Half of a gearbox case that drives one joint of a toy arm, this piece is closed by a lid 18.7 mm behind its outer face. From the pivot axis at that face, a 36-tooth gear 30.6 mm across turns on the axis, 5.1 mm deep, with a bore for a 6 mm pivot that must stand 5 mm out for the link, which a 2.6 mm screw in the pivot's end keeps on; its pinion, with a 10.4 mm journal, lies at x 17.8, y 4.4, and a 2 mm gear pin stands at x 7.6, y 6.95. A size 130 motor (20.1 mm, 15.1 over its flats, 25 long, with bosses 6.15 mm across at the front and 9.9 at the rear) lies along x at y -3.4, 18.7 mm deep, its face at x -4.4, with two 1.2 mm leads; M2.5 nuts sit at x ±7, 14 mm deep, in flats 42 mm apart, and a bracket's 2.3 mm screws at x 21.5, y ±15. Three more such screws, put in from the outer face at x 1, y -12, at x -19.5, y 11.5 and at x 24, y -7.4, hold the lid by its 5 mm posts. A forced joint puts 87 N on the teeth; 200,000 a year, indoors, greased.

The lid meets this half at the motor's axis, so that is where the ABS mould parts. Seats for the motor's bosses are half round and open, and the motor is simply laid in. The flats are notched down to the nuts' height, which makes each mounting hole half a hole too. The part needs no slide.

A recess 32 mm across takes the gear with at least 0.6 mm to spare round its teeth. The 6 mm pivot grows from the recess floor. A tooth load of 87 N, about 93 N along the line of action, acts 2.6 mm from its root and gives 93 x 2.6 / 20.9 = 12 MPa round the screw's pilot hole.

The floor is 1.8 mm thick and is also the journal's bearing, with 0.2 mm of play. The gear pin's seat is 1.97 mm, a press fit. Nuts drop into pockets from the open side, and a slot of about 1 mm grips the motor's leads. Outer walls are 1.6 mm.

The part in build123d (millimetres):

```python
"""Gearbox shell."""

from functools import cache
from math import cos, radians, sin, sqrt, tan
from build123d import *

CASE_WALL = 1.6
DRAFT, RIB_DRAFT, UNDRAFTED = 1, 0.6, 3  # two angles, and the depth that needs none
PLAY = 0.2  # of the output pinion's journal in its bearing
LEAD_IN = 0.3
TAP_PILOT = 1.85
TAP_CLEAR = 2.6
TAP_WELL = 5.2
POST_D, WELL_BOSS_D = 5, 7.8
BOLT_CLEAR = 2.7
NUT_AF = 5
NUT_H = 2
PIVOT_PILOT = 2.1
FINE, COARSE = 0.5, 0.8  # modules
PINION_Z = 10
WHEEL_Z = 32
OUTPUT_Z = 9
JOINT_Z = 36
OUTPUT_FORM = (0.4, 0.9, 1.3)
FINE_CENTRES = FINE * (PINION_Z + WHEEL_Z) / 2
COARSE_CENTRES = COARSE * ((OUTPUT_Z + JOINT_Z) / 2 + OUTPUT_FORM[0])
PIN_FOOT = 6.1
PIN_PRESS = 1.97
PIN_LEAD_IN = 0.2
STEP_PINION = 2.25
STEP_WHEEL = 1.9
DECK_TOP, DECK_UNDER = 5.2, 7  # the wall that the output pinion runs in
JOURNAL_D = 10.4
STEP_Z = (7.9, 13.4, 15.5)  # lower gear, step gear, worm wheel
WORM_CENTRES = 10.35
MOTOR_D = 20.1
MOTOR_FLATS = 15.1
MOTOR_NOSE_D = 6.15
MOTOR_TAIL_D = 9.9
TAG_BACK = 22.6
MOTOR_Z = STEP_Z[2] + STEP_PINION + STEP_WHEEL / 2
MOTOR_BACK = 12
BOX_R, BOX_STRETCH, BOX_FLAT, BOX_T = 27.5, 3, 21, 28  # the round end's centre lies ahead of the pivot
BOX_TAIL, MOTOR_Y, TAIL_HALF, TAIL_Z = 31.4, -3.4, 12, 6.6  # the tail is deep enough for the motor's tags and leads
SEAM = MOTOR_Z
RECESS_D, PIVOT_D, PIVOT_OUT = 32, 6, 5
NUT_X, NUT_Z, NUT_FACE, NOTCH = 7, BOX_T / 2, 19.3, 12.5
BRACKET_HOLE, SPARE_HOLE = (21.5, 15), (-15, 17)
BOX_SCREWS = [(1, -12), (-19.5, 11.5), (24, -7.4)]
BOX_SCREW_Z = 8.2
WIRE_SLOT_Z, WIRE_GRIP = 8.9, 1.05  # the slot is narrower than the leads are thick and grips them


def polar(r, angle, centre=(0, 0)):
    return centre[0] + r * cos(radians(angle)), centre[1] + r * sin(radians(angle))


def behind(pin_b, motor_y):
    """The worm wheel's pin: one worm distance from the motor, one gear distance from the output pin."""
    y = motor_y + WORM_CENTRES
    return pin_b[0] - sqrt(FINE_CENTRES**2 - (y - pin_b[1]) ** 2), y


PIN_B = polar(COARSE_CENTRES, 14)
PIN_A = behind(PIN_B, MOTOR_Y)
WIRE_D = 1.2


def outline(*corners):
    """A polygon; a corner (x, y, r) is rounded."""
    with BuildSketch() as sketch:
        Polygon(*[c[:2] for c in corners], align=None)
        for x, y, r in (c for c in corners if len(c) > 2 and c[2]):
            fillet(sketch.vertices().sort_by_distance((x, y, 0))[0], r)
    return sketch.sketch


def rect(x0, x1, y0, y1, r=0):
    return outline((x0, y0, r), (x1, y0, r), (x1, y1, r), (x0, y1, r))


def circles(d, *centres):
    with BuildSketch() as sketch:
        with Locations(*(centres or [(0, 0)])):
            Circle(d / 2)
    return sketch.sketch


def both(point):
    """A point and its mirror image across the x axis."""
    return [(point[0], point[1]), (point[0], -point[1])]


def prism(profile, z0, z1, angle=DRAFT, plane=Plane.XY):
    """The profile at z0 drawn out to z1; it narrows on the way by the draft angle."""
    solids = []
    for face in profile.faces():
        solid = Solid.extrude(Pos(0, 0, z0) * face, (0, 0, z1 - z0))
        if angle:
            sides = [f for f in solid.faces() if abs(f.normal_at().Z) < 0.01]
            solid = solid.draft(sides, Plane.XY.offset(z0), angle if z1 > z0 else -angle)
        solids.append(plane.location * solid)
    return Part() + solids


def pad(profile, z0, z1, angle=DRAFT, plane=Plane.XY):
    add(prism(profile, z0, z1, angle, plane))


def pocket(profile, z0, z1, angle=DRAFT, plane=Plane.XY):
    add(prism(profile, z0, z1, angle, plane), mode=Mode.SUBTRACT)


def spun(*corners, at=((0, 0),), plane=Plane.XY):
    """Corners (r, z) revolved about z, once at each place."""
    solid = Solid.revolve((Plane.XZ.location * outline(*corners)).face(), 360, Axis.Z)
    return Part() + [plane.location * Pos(*p) * solid for p in at]


def taper(z0, z1, straight):
    """How much a round's radius at each end differs from that at its middle."""
    depth = abs(z1 - z0)
    return 0 if straight or depth <= UNDRAFTED + 0.01 else depth / 2 * tan(radians(RIB_DRAFT))


def core_pins(d, z0, z1, *centres, lead=0, plane=Plane.XY, straight=False):
    """The pins of cored holes from z0 to z1, with a lead-in at z0."""
    way, off = 1 if z1 > z0 else -1, taper(z0, z1, straight)
    mouth = [(d / 2 + off + lead, z0), (d / 2 + off, z0 + way * lead)] if lead else [(d / 2 + off, z0)]
    return spun((0, z0), *mouth, (d / 2 - off, z1), (0, z1), at=centres or [(0, 0)], plane=plane)


def holes(*sizes, **more):
    add(core_pins(*sizes, **more), mode=Mode.SUBTRACT)


def studs(d, z0, z1, *centres, plane=Plane.XY, straight=False):
    """Pivots and pegs from z0 to z1, with a lead-in at z1."""
    way, off = 1 if z1 > z0 else -1, taper(z0, z1, straight)
    tip = [(d / 2 - off, z1 - way * LEAD_IN), (d / 2 - off - LEAD_IN, z1)]
    add(spun((0, z0), (d / 2 + off, z0), *tip, (0, z1), at=centres or [(0, 0)], plane=plane))


def rim(part, z):
    """The outer edges of the level faces at z."""
    level = [f for f in part.faces().filter_by(Plane.XY) if abs(f.center().Z - z) < 1e-4]
    return [e for f in level for e in f.outer_wire().edges()]


ALONG_Y = Plane(origin=(0, 0, 0), x_dir=(1, 0, 0), z_dir=(0, -1, 0))  # sketch in x and z
ALONG_X = Plane.YZ  # sketch in y and z


def box_outline(inset=0):
    ends = circles(2 * (BOX_R - inset), (0, 0), (BOX_STRETCH, 0))
    return ends & rect(-40, 40, inset - BOX_FLAT, BOX_FLAT - inset)


def tail_outline(inset=0, front=-12):
    return rect(inset - BOX_TAIL, front, MOTOR_Y - TAIL_HALF + inset, MOTOR_Y + TAIL_HALF - inset, max(2.2 - inset, 0.6))


def notch_outline(inset=0):
    """Where the lid's tabs come down into the shell's flats, seen from the side."""
    return outline((inset - NOTCH, NUT_Z), (NOTCH - inset, NUT_Z), (NOTCH + 1 - inset, SEAM + 1), (inset - NOTCH - 1, SEAM + 1))


MOTOR_FACE = PIN_A[0] - MOTOR_BACK
MOTOR_AXIS = [(MOTOR_Y, MOTOR_Z)]
WIRE_SLOT_X = MOTOR_FACE - TAG_BACK - WIRE_D / 2
NUTS = [(x, side) for side in (1, -1) for x in (NUT_X, -NUT_X)]


def motor_section(play=0):
    return circles(MOTOR_D + 2 * play) & rect(-15, 15, -MOTOR_FLATS / 2 - play, MOTOR_FLATS / 2 + play)


def motor_openings():
    """Seats for the motor's two bosses, and the holes for the mounting screws: half in the shell, half in the lid."""
    holes(MOTOR_NOSE_D + 0.1, MOTOR_FACE, MOTOR_FACE + 2, *MOTOR_AXIS, plane=ALONG_X)
    holes(MOTOR_TAIL_D + 0.1, -BOX_TAIL - 1, -BOX_TAIL + 2, *MOTOR_AXIS, plane=ALONG_X)
    for side in (1, -1):
        holes(BOLT_CLEAR, side * 15.8, side * (BOX_FLAT + 1), (NUT_X, NUT_Z), (-NUT_X, NUT_Z), plane=ALONG_Y, straight=True)


def wire_slot():
    """The motor's two leads are pushed down into it, one above the other."""
    side = [(WIRE_GRIP / 2, WIRE_SLOT_Z), (WIRE_GRIP / 2 + 0.03, WIRE_SLOT_Z + 2.8), (1, SEAM + 0.5)]
    return Pos(WIRE_SLOT_X, 0) * outline(*side, *[(-x, z) for x, z in reversed(side)])


@cache
def make_gearbox_shell():
    boss_top = BOX_SCREW_Z + CASE_WALL
    with BuildPart() as shell:
        pad(box_outline(), SEAM, 0, RIB_DRAFT)
        chamfer(rim(shell.part, 0), 0.7)
        pad(tail_outline(), SEAM, TAIL_Z, RIB_DRAFT)
        pocket(box_outline(CASE_WALL), SEAM, CASE_WALL, RIB_DRAFT)
        pocket(tail_outline(CASE_WALL), SEAM, TAIL_Z + CASE_WALL, RIB_DRAFT)
        # recess for the joint gear, and the output pinion's bearing
        pad(circles(RECESS_D + 2 * CASE_WALL) + circles(JOURNAL_D + 3.4, PIN_B), 1, DECK_UNDER)
        pad(circles(4.6, PIN_A), DECK_UNDER, STEP_Z[0] - 0.1, 0)
        # motor cradle
        pad(rect(MOTOR_FACE + 0.1, MOTOR_FACE + 0.1 + CASE_WALL, -15.5, 15.5), 1, SEAM, RIB_DRAFT)
        saddle = prism(rect(-13.6, -12, -20, 20), 1, SEAM - 2, RIB_DRAFT) & prism(box_outline(0.8), SEAM, 0, 0)
        add(saddle - prism(Pos(*MOTOR_AXIS[0]) * motor_section(0.05), -15, -10, 0, ALONG_X))
        # nut slots
        for x, side in NUTS:
            pad(rect(x - 4, x + 4, side * 15.9, side * 20), 1, NUT_Z, RIB_DRAFT)
            pad(rect(x - 3.8, x - 2.6, side * 16.1, side * 18.9) + rect(x + 2.6, x + 3.8, side * 16.1, side * 18.9), NUT_Z, NUT_Z + 2, 0)
            pocket(rect(x - 1.5, x + 1.5, side * (NUT_FACE - NUT_H - 0.1), side * NUT_FACE), NUT_Z, CASE_WALL, RIB_DRAFT)
            pocket(rect(x - NUT_AF / 2 - 0.1, x + NUT_AF / 2 + 0.1, side * (NUT_FACE - NUT_H - 0.15), side * NUT_FACE), NUT_Z, NUT_Z - 2.1, 0)
        # screw bosses
        pad(circles(WELL_BOSS_D + 0.4, *BOX_SCREWS), 1, boss_top + 0.8)
        pad(circles(POST_D, *both(BRACKET_HOLE)), 1, 7.4)
        pocket(circles(RECESS_D), 0, DECK_TOP)
        studs(PIVOT_D, DECK_TOP, -PIVOT_OUT)
        holes(PIVOT_PILOT, -PIVOT_OUT, DECK_UNDER, lead=LEAD_IN)
        pocket(circles(JOURNAL_D + 0.6, PIN_B), 0, DECK_TOP)
        holes(JOURNAL_D + PLAY, DECK_UNDER, DECK_TOP, PIN_B, lead=LEAD_IN)
        holes(PIN_PRESS, STEP_Z[0] - 0.1, PIN_FOOT, PIN_A, lead=PIN_LEAD_IN)
        pocket(circles(TAP_WELL + 0.2, *BOX_SCREWS), 0, BOX_SCREW_Z, RIB_DRAFT)
        holes(POST_D + 0.15, boss_top + 0.8, boss_top, *BOX_SCREWS, lead=LEAD_IN)
        holes(TAP_CLEAR, BOX_SCREW_Z, boss_top, *BOX_SCREWS)
        holes(TAP_PILOT, 0, 7.4, *both(BRACKET_HOLE), lead=LEAD_IN)
        holes(TAP_PILOT, 0, CASE_WALL, *both(SPARE_HOLE))
        for side in (1, -1):
            pocket(notch_outline(), side * 19, side * (BOX_FLAT + 1), 0, ALONG_Y)
        pocket(wire_slot(), -6, -13, 0, ALONG_Y)
        motor_openings()
    return shell.part


result = make_gearbox_shell()
```
